A pool vacuum's rear end rolls on two of these, over tiles and soft vinyl liner that must not be marked. Each turns freely on a fixed 3 mm stainless pin whose axis is 15.5 mm above the floor, inside an arch of 16.5 mm radius that is 10 mm wide at the pin and 9.2 mm at its top. The whole 60 N push on the pole can land on the rear pair, so each must carry 30 N, wet with chlorinated water or standing in the sun; the yearly need is 60,000.

The axle's height sets the radius at 15.5 mm. TPU is soft enough to spare a liner and tough enough to run on a bare pin, so one moulding serves as tyre, wheel and bearing. It must be a UV-stabilised polyether grade, because polyester TPU slowly breaks down in water.

The tread is 8.5 mm wide and crowned, with its edges 1.3 mm lower, so that it doesn't cut into vinyl when the head is steered. The hub is 9.3 mm long. It stands 0.4 mm proud of the rim on each side, so the hub meets the arch before the rim does. Its 3.2 mm bore leaves 0.2 mm of play, and 30 N on 3 × 9.3 mm is a bearing pressure of only 1.1 MPa.

A solid disc this wide would cool slowly and sink. I use a rim 2.9 mm thick at its middle and five spokes of 1.8 mm instead. Spokes, hub and rim are drafted both ways from the middle plane, where the mould parts.

The model, in CadQuery:

```python
"""Rear wheel, laid flat: the pin's axis is Z, and the origin is the wheel's centre, 15.5 mm above the floor in use."""

import cadquery as cq

DRAFT = 1.5
AXLE_D = 3
REAR_WHEEL = (53.5, -92.5, 15.5)
REAR_WHEEL_W = 8.5
SPOKES = 5

r, half, hub, rim = REAR_WHEEL[2], REAR_WHEEL_W / 2, 3.4, 12.6

tyre = (
    cq.Workplane("XZ")
    .moveTo(rim, 0)
    .lineTo(rim + 0.1, half)
    .lineTo(r - 1.3, half)
    .threePointArc((r, 0), (r - 1.3, -half))
    .lineTo(rim + 0.1, -half)
    .close()
    .revolve(360, (0, 0), (0, 1))
)

spokes = (
    cq.Workplane("XY")
    .polarArray((hub + rim) / 2, 0, 360, SPOKES)
    .rect(rim - hub + 2, 1.8)
    .extrude(half - 1, both=True, taper=DRAFT)
)

boss = cq.Workplane("XY").circle(hub).extrude(half + 0.4, both=True, taper=DRAFT)
bore = cq.Workplane("XY").circle((AXLE_D + 0.2) / 2).extrude(half + 1, both=True)

result = tyre.union(spokes).union(boss).cut(bore)
```
